Both eyes of a toy dog blink together, 70° from open to shut.
- Datum: the blink axis, midway between the eyes; x sideways.
- Face: spherical sockets of 15.8 mm radius centred at x ±17. Two bearing ribs at x ±2, each 1.2 thick, with a 5.2 mm bore; a frame closes them and reaches to x ±3.
- Drive: a 2.8 mm crank pin at x 24.6, on an arm that reaches out to x 23, circling at 9.2 mm radius about a centre 16 mm from the blink axis. One turn is one blink.
- Trim cemented on later: two pupils, each with a flat peg for a 1.6 x 3 window; two brows, 18 mm long, each with two pegs for 1.8 mm holes 8 mm apart. All stand 1 mm proud.
- A finger may jam an eye. The motor then stalls at 0.08 N m: 8.7 N at the pin in mid-stroke, more toward the ends.

If the eyes were separate, someone on the line would have to align them. I mould both in ABS with the bar that they turn on and the fork that drives them.

The balls have a radius of 14.5 mm. With the 1 mm trim on, 0.3 mm remains to the sockets. The bar is 5 mm thick, and collars beside the bearing keep the pair central within 0.2 mm a side. They start at x ±3.2, close to the frame, because the trim and the fork have little room. From ±3.7 they would leave 0.7 mm a side: a brow's end, 8.8 mm to the side of its eye's middle, would then come 0.7 x 8.8 / 15.5 = 0.4 mm nearer the socket and rub by 0.1 mm, and the fork, only 0.4 mm from the crank's arm, would rub on that. The 0.2 mm takes only 0.1 mm of the brows' gap, and half of the fork's.

The fork hangs from the left eye, with an open slot about 3 mm wide for the pin. In mid-stroke with the pin farthest out, a jam bends one tine by 8.7 N x 20.4 mm = 177 N mm. At its root, 3.9 x 2.5 mm, that gives 28 MPa, against about 42 for ABS. Near the ends of the stroke the force rises, so a jam there must be tested.

The shells are 1.3 mm thick, but the flat inner walls, which carry the load into the bar, are 2.5 mm. Core and cavity meet in the pupils' windows, so those need no slide.

The model, in CadQuery:

```python
"""Eye pair. Both eyes, the bar that they turn on, and the fork that the blink crank works."""

import math
import cadquery as cq

RIB_DRAFT = 0.6
EYE_X = 17
EYE_R = 14.5
EYE_WALL = 1.3
EYE_INNER = 5.5
EYE_SHUT = 70
BROW_UP = 28
BROW_SLANT = 13
PUPIL_DOWN = 10
BLINK_OFFSET = 16
BLINK_PIN_D = 3
EYE_BAR_D = 5
FORK_X = 24.6
FORK_HALF, EYE_CHEEK = 5.2, 2.5  # the cheek is the flat wall by which an eye hangs on the bar
BLINK_R = round(BLINK_OFFSET * math.sin(math.radians(EYE_SHUT / 2)), 2)
PUPIL_TAB = (1.6, 3)


def slope(angle):
    return math.tan(math.radians(angle))


def rib(x0, x1, y0, y1, tip, root, draft=RIB_DRAFT):
    """A rib, or the blade that forms a pocket, along z: the rectangle is its tip, and it grows to its root."""
    g = abs(root - tip) * slope(draft)
    return (
        cq.Workplane("XY", origin=((x0 + x1) / 2, (y0 + y1) / 2, root))
        .rect(abs(x1 - x0) + 2 * g, abs(y1 - y0) + 2 * g)
        .extrude(tip - root, taper=draft)
    )


def along_x(y, z, d, x0, x1):
    plane = cq.Plane(origin=(min(x0, x1), y, z), xDir=(0, 0, -1), normal=(1, 0, 0))
    return cq.Workplane(plane).circle(d / 2).extrude(abs(x1 - x0))


BELOW = cq.Workplane("XY").rect(100, 100).extrude(-50)


def eye_skin(s, t=0.0, cheek=0.0):
    ball = (
        cq.Workplane("XY")
        .sphere(EYE_R - t, angle1=0, angle2=90)
        .rotate((0, 0, 0), (0, 0, 1), 90)
        .translate((s * EYE_X, 0, 0))
    )
    return ball.intersect(rib(s * (EYE_INNER + max(t, cheek) + 0.3), s * 40, -20, 20, 17, 0, 1))


BROW_PEGS = [(-4, 0), (4, 0)]

tip = -BLINK_OFFSET - BLINK_R - 2
fork = rib(FORK_X - 1, FORK_X + 1, -FORK_HALF, FORK_HALF, tip, EYE_R).cut(
    rib(0, 40, -BLINK_PIN_D / 2, BLINK_PIN_D / 2, BLINK_R - BLINK_OFFSET + 2, tip - 1)
)

eyes = (
    eye_skin(-1)
    .union(eye_skin(1))
    .cut(eye_skin(-1, EYE_WALL, EYE_CHEEK))
    .cut(eye_skin(1, EYE_WALL, EYE_CHEEK).cut(fork))
    .union(fork.intersect(BELOW))
    .union(along_x(0, 0, EYE_BAR_D, -EYE_INNER - 1.3, EYE_INNER + 1.3))
)

for s in (-1, 1):
    # the collars start 0.2 mm clear of the frame
    eyes = eyes.union(along_x(0, 0, EYE_BAR_D + 1.6, s * 3.2, s * (EYE_INNER + 0.6)))

for s in (-1, 1):
    pupil_window = (
        cq.Workplane("XY", origin=(0, 0, EYE_R - 2))
        .rect(*PUPIL_TAB)
        .extrude(3)
        .rotate((0, 0, 0), (1, 0, 0), BROW_UP + PUPIL_DOWN)
        .translate((s * EYE_X, 0, 0))
    )
    brow_holes = (
        cq.Workplane("XY", origin=(0, 0, EYE_R - 3))
        .pushPoints(BROW_PEGS)
        .circle(1.8 / 2)
        .extrude(4)
        .rotate((0, 0, 0), (0, 0, 1), s * BROW_SLANT)
        .translate((s * EYE_X, 0, 0))
    )
    eyes = eyes.cut(pupil_window).cut(brow_holes)

result = eyes
```
